A toy robot's head has two distance sensors that look like eyes. Each needs a surround that also holds its sensor.

- Datum: front of the face plate, on the eye's axis; z to the rear.
- Face plate: 1.6 mm thick, with a hole of 15.5 mm.
- Sensor: a cylinder of 9.9 x 7 mm with its front at z = 2.5, soldered to the circuit board by two pins. It sends or hears ultrasound forward.
- Circuit board: front face at z = 9.5. It is screwed toward the plate.
- The other eye is 19.5 mm away.
- Screw bosses of 4.2 mm stand midway between the eyes, 4 mm below and 7 mm above their line.
- Behind the face plate, the head's side wall stands 8.4 mm from the eye's axis.
- It must not come out forward, and needs no fastener of its own.
- 100,000 a year.

The board can do the fastening. A shoulder of 16.7 mm lies behind the face plate, and a tube runs from it back to the board at z = 9.5. When the board is screwed down, the bezel is held between the two.

The shoulder overlaps the plate's hole by 0.6 mm all round. It cannot be much larger: the lower boss and the head's side wall both begin 8.4 mm from the eye's axis, and the shoulder's radius is 8.35 mm.

In front, a ring of 15.4 mm fills the hole, flush with the face. Its mouth opens from the sensor's front to 13 mm, so the rim stands clear of the sound's path. The bore is 10.1 mm at its narrowest, which leaves the sensor 0.1 mm all round. So the bezel holds the sensor sideways only: it has no lip in front, and the soldered pins alone keep the sensor from coming out forward.

It is a plain round ABS moulding. Two pins form the inside and meet at the narrowest point, so it needs no slides.

The model, in FreeCAD:

```python
"""Eye bezel."""

import FreeCAD as App
import Part
from FreeCAD import Vector

LEAD = 0.3  # chamfer on the ring's front edge, which leads it into the plate's hole
FACE_T = 1.6
BEZEL_D = 15.4
BEZEL_MOUTH = 13
BEZEL_SHOULDER, BEZEL_TUBE = 16.7, 12.4
SONAR_D, SONAR_L, SONAR_Z = 9.9, 7, 2.5
SENSOR_Z = SONAR_Z + SONAR_L


def turned(*profile):
    """A solid of revolution about z, from (radius, z) corners."""
    points = [Vector(r, 0, z) for r, z in profile]
    face = Part.Face(Part.makePolygon(points + points[:1]))
    return face.revolve(Vector(0, 0, 0), Vector(0, 0, 1), 360)


bore, shoulder = SONAR_D / 2 + 0.1, FACE_T + 1.2

result = turned((BEZEL_MOUTH / 2, 0), (BEZEL_D / 2 - LEAD, 0), (BEZEL_D / 2, LEAD), (BEZEL_D / 2, FACE_T), (BEZEL_SHOULDER / 2, FACE_T), (BEZEL_SHOULDER / 2, shoulder),
              (BEZEL_TUBE / 2 + 0.1, shoulder), (BEZEL_TUBE / 2, SENSOR_Z), (bore + 0.1, SENSOR_Z), (bore, SONAR_Z), (BEZEL_MOUTH / 2 - 0.7, 0.7))
Part.show(result)
```
